Steel hinge plates grip an 8 mm glass panel from both sides, and a soft layer must keep metal off glass and stop the hinge from slipping. The smaller plate is 56.5 × 45 mm. Measured from its end farthest from the panel's edge, two screws cross it 8 and 34 mm in, at mid-height. On one side 7.6 mm bosses with a 0.8 mm fillet at their root surround the screws; the glass holes are 10 mm. The screws press with 5,000 N together, for years, in warm soapy water. The same piece should serve both faces. Four go into a set, which makes 80,000 a year.

I choose silicone sheet of 70 Shore A, which takes little set in warm water, 1 mm thick. Silicone keeps its volume, and the clamped faces hardly let so thin a sheet spread, so the screws squeeze it by only a few hundredths of a millimetre: the hinge needs room for nearly 1 mm on each face. One thickness and a plain outline mean that a steel-rule die cuts it in one stroke.

The outline is 55.5 × 44 mm, 0.5 mm inside the plate all round, so that the squeezed edge doesn't show as a rim. Both holes are 9.2 mm: the boss plus its fillet on each side, so the gasket lies flat round the root. That leaves a web of 2.9 mm at the far end, still wide enough to cut and handle.

The area left is about 2,300 mm², so 5,000 N presses it with 2.2 MPa. The piece is symmetrical about its length and can be turned over, so one cut serves both faces.

The part in FreeCAD (millimetres):

```python
"""Panel gasket.

The origin is the middle of its underside, and +X points to the panel's edge; the plate's far end lies at x = -28.25.
"""

import FreeCAD as App
import Part
from FreeCAD import Vector

GLASS = 8
PANEL_EDGE = 551
GASKET = 1
EDGE_PAD_T = 2
PIVOT_X = 568
HINGE_H = 45
LEAF_L = 72
BOSS_D = 7.6
GLASS_HOLE, GLASS_WEB = 10, 2 * GLASS  # EN 12150 webs between the holes and to the edge; a pair's pitch holds 0.3
CAST_R = 0.8  # inside corners of the castings
SHOULDER = PIVOT_X - PANEL_EDGE - EDGE_PAD_T
BOSS_XS = [PANEL_EDGE - PIVOT_X + GLASS_HOLE / 2 - n * (GLASS_WEB + GLASS_HOLE) for n in (1, 2)]
BACKING_L = LEAF_L - SHOULDER - 0.5
length = BACKING_L - 1
width = HINGE_H - 1
thickness = GASKET
holes = [x + LEAF_L - BACKING_L / 2 for x in BOSS_XS]
hole_d = BOSS_D + 2 * CAST_R

plate = Part.makeBox(length, width, thickness, Vector(-length / 2, -width / 2, 0))
corners = [e for e in plate.Edges if abs(e.Vertexes[0].Z - e.Vertexes[1].Z) > thickness / 2]
plate = plate.makeFillet(max(1, thickness / 2), corners)

result = plate.cut([Part.makeCylinder(hole_d / 2, thickness + 2, Vector(x, 0, -1)) for x in holes])
Part.show(result)
```
